This fitting joins the end of a 6.5 mm round brace rod to a curved pad on the body of a tuba. It has to sit on two kinds of pad, with outside radii of 46.3 mm and 64.8 mm, whose surfaces slope along the tube by 3° and 3.5° from square to the rod. We need 360 a year. In the shortest brace there are only 21 mm between the pad and the part at the other end, and the worst load is 90 N across the rod, acting 29 mm from the pad.

One foot for both pads means a compromise in its hollow. I cope it to a radius of 55 mm and lean it 3.3°; across the 9.5 mm base it then stays within 0.05 mm of either curve, close enough for silver brazing.

It is turned from nickel silver bar. The rod enters a 6.6 mm socket, 9 mm deep, over a 4 mm solid floor, so the whole foot is 13 mm high and leaves 8 mm of the shortest gap. The sleeve is 8.4 mm outside, a 0.9 mm wall, and widens to 9.5 mm at the base. The weakest section is the sleeve just above the floor, 4 mm from the pad. Even without help from the rod inside, it sees only 90 × 25 / 36 mm³ = 62 MPa. Tumbling takes off the burrs before brazing.

The model, in CadQuery:

```python
"""Bell foot."""

from math import cos, radians, sin
import cadquery as cq

GAP = 0.05
FOOT_D = 9.5
FOOT_H = 13
FOOT_FLOOR = 4
BRACE_D = 6.5
r, lean = 55, 3.3  # radius and lean of the hollow

FOOT = [
    (0, -1.5),
    (FOOT_D / 2, -1.5),
    (FOOT_D / 2, 1),
    (4.2, 2),
    (4.2, FOOT_H),
    (BRACE_D / 2 + GAP, FOOT_H),
    (BRACE_D / 2 + GAP, FOOT_FLOOR),
    (0, FOOT_FLOOR),
]

# A turned piece, hollowed at z = 0 to sit on a tube
way = cq.Vector(cos(radians(lean)), 0, sin(radians(lean)))
centre = cq.Vector(0, 1, 0).cross(way) * r
tube = cq.Workplane(cq.Plane(centre - way * r, (0, 1, 0), way)).circle(r).extrude(2 * r)

result = (
    cq.Workplane("XZ")
    .polyline(FOOT)
    .close()
    .revolve(360, (0, 0, 0), (0, 1, 0))
    .cut(tube)
)
```
